Hold a 60 mm corrugated hose beside a robot's forearm, just in front of the elbow. The hose runs parallel to the forearm, its centre 290 mm above the forearm's axis, and it is gripped by a rubber ring that snaps into a 70 mm hole.

The forearm ends in a flange, 280 mm in diameter, held to the elbow by twelve M10 screws on a 256 mm circle, one of them at top centre. You may go under some of their heads, but no new holes in the casting. Next to the flange the forearm's body is 234 mm in diameter.

As the wrist moves, the hose tugs along its length with up to 200 N. Dust and some damp get under the arm's cover. One per robot, 100 a year.

Flange face and hose grip can share one plane square to the axis, so a flat plate does the job with no bends. It is laser-cut from S235 and powder coated.

Three neighbouring flange screws hold it, at the top and 30° to each side. That spreads the seat over 128 mm and stops the plate swinging. These screws also hold the forearm, and powder coat would creep under them and let them slacken. So it is masked off the back where the plate lies on the flange, within 140 mm of the forearm's axis, and off a 20 mm spot under each of the three heads. The lower edge is cut to a 235 mm circle and clears the forearm's body by 0.5 mm.

A tug of 200 N acts 162 mm above the top screw. There the plate is 180 mm wide less an 11 mm hole; at 4 mm thick its modulus is 451 mm³, so it sees 72 MPa. S235 takes that with a factor of three.

Above the screws the load falls off, so the sides taper from 180 to 88 mm. At the top 9 mm of plate remains round the 70 mm hole.

The part in build123d (millimetres):

```python
"""Hose bracket."""

import math
from collections import namedtuple
from functools import cache
from build123d import *

def polar(radius, angle):
    return radius * math.cos(math.radians(angle)), radius * math.sin(math.radians(angle))


def circle_of(count, diameter, start=None):
    """A bolt circle; it straddles the x axis unless a start angle is given."""
    return [polar(diameter / 2, (180 / count if start is None else start) + 360 * k / count) for k in range(count)]


CLEAR = {3: 3.4, 4: 4.5, 5: 5.5, 6: 6.6, 8: 9, 10: 11, 12: 13.5, 16: 17.5, 20: 22, 24: 26}  # ISO 273 medium
GROMMET = 10  # a grommet's hole is so much wider than its bore
Reducer = namedtuple("Reducer", "outer spigot hub depth flange length case_pcd case_n case_m hub_pcd hub_n hub_m bore")
R4 = Reducer(280, 226, 170, 15, 25, 60, 256, 12, 8, 140, 8, 10, 50)
FOREARM_D = 222
HOSE_D = 60
BRACKET_HOSE = (0, 290)
BRACKET_T = 4
HERE, CUT = Location(), Mode.SUBTRACT


def outline(*corners):
    """A face through corners (x, y) or (x, y, radius)."""
    runs = []
    for before, corner, after in zip((corners[-1], *corners), corners, (*corners[1:], corners[0])):
        point, radius = Vector(corner[:2]), corner[2] if len(corner) > 2 else 0
        back, on = (Vector(before[:2]) - point).normalized(), (Vector(after[:2]) - point).normalized()
        half = math.radians(back.get_angle(on)) / 2
        runs.append([point + back * (radius / math.tan(half)), point + (back + on).normalized() * (radius / math.sin(half) - radius), point + on * (radius / math.tan(half))] if radius else [point])
    edges = []
    for run, following in zip(runs, (*runs[1:], runs[0])):
        edges += [Edge.make_three_point_arc(*run)] if len(run) > 1 else []
        edges += [Edge.make_line(run[-1], following[0])] if (run[-1] - following[0]).length > 1e-6 else []
    return Face(Wire(edges))


def axis_of(at):
    return Plane(at).z_dir


def pad(face, start, end, at=HERE, mode=Mode.ADD):
    """Extrudes a sketch from start to end along the z axis of at."""
    extrude(at * Pos(0, 0, start) * face, end - start, dir=axis_of(at), mode=mode)


def holes(points, diameter, depth, at=HERE):
    """Holes that go down from the face at."""
    with Locations(*[at * Pos(*p) for p in points]):
        Cylinder(diameter / 2, depth, align=(Align.CENTER, Align.CENTER, Align.MAX), mode=CUT)


FOREARM_BOLTS = circle_of(12, R4.case_pcd, 0)
BRACKET_BOLTS = FOREARM_BOLTS[2:5]


@cache
def make_hose_bracket():
    with BuildPart() as part:
        pad(outline((-90, 80), (90, 80), (90, 130, 20), (44, BRACKET_HOSE[1] + 44, 35), (-44, BRACKET_HOSE[1] + 44, 35), (-90, 130, 20)), 0, BRACKET_T)
        for points, diameter in (([(0, 0)], FOREARM_D + 13), ([BRACKET_HOSE], HOSE_D + GROMMET), (BRACKET_BOLTS, CLEAR[10])):
            holes(points, diameter, BRACKET_T, Pos(0, 0, BRACKET_T))
    return part.part


result = make_hose_bracket()
```
